The rotating front of an outer-rotor servo joins its magnet drum to the customer's tool. Depths count inward from the output face.

- Tool: four M4 on a 40 mm circle; locating plug 30 mm, 1 mm high.
- Drum ring: steel, 89 mm outside, 85 mm bore, starting at 3 mm.
- Magnets: 28, each 7.4 mm wide and 2 mm thick, against that bore from 5.5 mm. They need even spacing.
- Fixed stator: 80 mm outside, from 5.5 mm; bore 52 mm with a flat 25 mm off axis. Windings reach forward to 3.3 mm and need 1.5 mm to bulge. The hub inside starts at 9.5 mm.
- Front bearing: inner ring 20 mm bore, 23.8 mm land, front face at 9.5 mm.
- Shaft: 21.04 mm seat; head 26 × 1.5 mm, its front at 1.5 mm.
- Loads: 4.5 N m, 320 N along or across.
- Quantity: 1,500 a year.

The cap is turned and milled from 6061-T6 and anodised. Spigot, rim and shaft seat are cut in one chucking, so the magnets run true to the bearings.

The floor in front of the windings is only 1.7 mm thick, which leaves them 1.6 mm to bulge. That is too thin for M4 threads, so they sit in a 48 mm boss that turns inside the stator's bore, 1 mm clear of its flat. The boss gives 6 mm of blind thread.

The spigot is 85.08 mm, a 0.08 mm press in the ring. It continues as 28 notches, 7.5 mm wide and 3 mm deep, with lead-ins. The fingers between them space the magnets and key the drum against 4.5 N m.

A 21 mm bore grips the shaft by 0.04 mm, and a counterbore takes its head. The inner neck is 23.5 mm across, so it presses only on the bearing's inner ring. The tool's recess is 1.5 mm deep.

CAD program (FreeCAD, mm):

```python
"""Front cap.

The turning axis is z, which points inward, away from the tool. z = 0 is the mounting face of the fixed flange behind the drum,
so the output face lies at z = -38.5, and a depth from that face is z + 38.5.
"""

import math
import FreeCAD as App
import Part
from FreeCAD import Vector

BODY_D = 89
FLANGE_T = 3.5
RUN_GAP = 0.5  # between drum and flange
RING_L = 31.5
CAP_T = 3
CHAMFER = 0.5
LEAD_IN = 0.3
EDGE = 0.15
RING_REAR_Z = -FLANGE_T - RUN_GAP
RING_Z = RING_REAR_Z - RING_L
FACE_Z = RING_Z - CAP_T
M4 = (4, 0.7, 3.3, 4.6)
STATOR_D = 80
SHEET_T, SHEETS = 0.35, 70  # stacked to height, within 0.2 and with its varnish: the count of sheets gives way
STACK_L = SHEET_T * SHEETS
STACK_REAR_Z = -8.5
STACK_Z = STACK_REAR_Z - STACK_L
POLES = 28
AIR_GAP = 0.5
MAGNET_T = 2
MAGNET_Z = STACK_Z
RING_BORE = STATOR_D + 2 * (AIR_GAP + MAGNET_T)
RING_PRESS = 0.08
SPIGOT_BORE = 81.4
FINGER_H, NOTCH_W = 3, 7.5  # the cap's fingers space the magnets at this end; a separate plastic ring does so at the other
FINGER_TIP_D, FINGER_LEAD = 84.6, 1  # the ring's seat runs on over the cap's fingers, which lead it in
OUTPUT_PCD, OUTPUT_HOLES, OUTPUT_THREAD = 40, 4, (6, 7.1)  # output face: 4 x M4, blind (thread and drill depth), round a 30 H7 recess
RECESS_D, RECESS_DEEP = 30, 1.5
BOSS_D, BOSS_Z = 48, MAGNET_Z + FINGER_H  # carries those threads, and turns inside the stack's bore
CAP_FLOOR_Z = FACE_Z + 1.7  # leaves the end turns room to bulge
FRONT_BEARING_Z = -29
ABUT_D = 23.5  # whatever bears on an inner ring
SHAFT_HEAD_T = 1.5
HEAD_BORE = 26.4
SHAFT_SEAT_D = 21
SHAFT_Z = FACE_Z + RECESS_DEEP
AXIS = Vector(0, 0, 1)


def circle_of(pcd, count, start=0):
    return [(pcd / 2 * math.cos(a), pcd / 2 * math.sin(a)) for a in (math.radians(start + 360 * k / count) for k in range(count))]


OUTPUT_AT = circle_of(OUTPUT_PCD, OUTPUT_HOLES, 45)
CAP_SECTION = [
    (RECESS_D, FACE_Z, LEAD_IN), (BODY_D, FACE_Z, CHAMFER), (BODY_D, RING_Z, EDGE), (RING_BORE + RING_PRESS, RING_Z),
    (RING_BORE + RING_PRESS, BOSS_Z - FINGER_LEAD), (FINGER_TIP_D, BOSS_Z), (ABUT_D, BOSS_Z), (ABUT_D, FRONT_BEARING_Z), (SHAFT_SEAT_D, FRONT_BEARING_Z),
    (SHAFT_SEAT_D, SHAFT_Z + SHAFT_HEAD_T, CHAMFER), (HEAD_BORE, SHAFT_Z + SHAFT_HEAD_T), (HEAD_BORE, SHAFT_Z, LEAD_IN), (RECESS_D, SHAFT_Z)]


def chamfered(corners):
    """The corners of a half section as points on the XZ plane, each chamfer drawn out."""
    points = [Vector(c[0] / 2, 0, c[1]) for c in corners]
    out = []
    for k, (corner, p) in enumerate(zip(corners, points)):
        beside = (points[k - 1], points[(k + 1) % len(points)])
        out += [p + (q - p).normalize() * corner[2] for q in beside] if len(corner) > 2 else [p]
    return out


def half_section(corners):
    points = chamfered(corners)
    return Part.Face(Part.makePolygon(points + points[:1]))


def tapped(thread, depth, drilled):
    """A tapped hole with a countersunk mouth, from the origin up."""
    major, _, core, mouth = thread
    section = half_section([
        (0, 0), (mouth, 0), (major, (mouth - major) / 2), (major, depth),
        (core, depth), (core, drilled), (0, drilled)])
    return section.revolve(Vector(0, 0, 0), AXIS, 360)


def notches(floor):
    """A notch for each magnet, from its floor up to the fingers' tips, with a lead-in on both flanks."""
    flank = [(NOTCH_W / 2, floor), (NOTCH_W / 2, floor + FINGER_H - CHAMFER), (NOTCH_W / 2 + CHAMFER, floor + FINGER_H)]
    outline = flank + [(-y, z) for y, z in flank[::-1]]
    points = [Vector(STATOR_D / 2, y, z) for y, z in outline]
    notch = Part.Face(Part.makePolygon(points + points[:1])).extrude(Vector(2 * MAGNET_T, 0, 0))
    return [notch.rotated(Vector(0, 0, 0), AXIS, 360 * k / POLES) for k in range(POLES)]


cap = half_section(CAP_SECTION).revolve(Vector(0, 0, 0), AXIS, 360)

# room for the stack and its end turns
floor_at = Vector(0, 0, CAP_FLOOR_Z)
room = Part.makeCylinder(SPIGOT_BORE / 2, BOSS_Z - CAP_FLOOR_Z, floor_at)
room = room.cut(Part.makeCylinder(BOSS_D / 2, BOSS_Z - CAP_FLOOR_Z, floor_at))
cap = cap.cut(room)

cap = cap.cut(notches(MAGNET_Z))

hole = tapped(M4, *OUTPUT_THREAD)
cap = cap.cut([hole.translated(Vector(x, y, FACE_Z)) for x, y in OUTPUT_AT])

result = cap.removeSplitter()
Part.show(result)
```
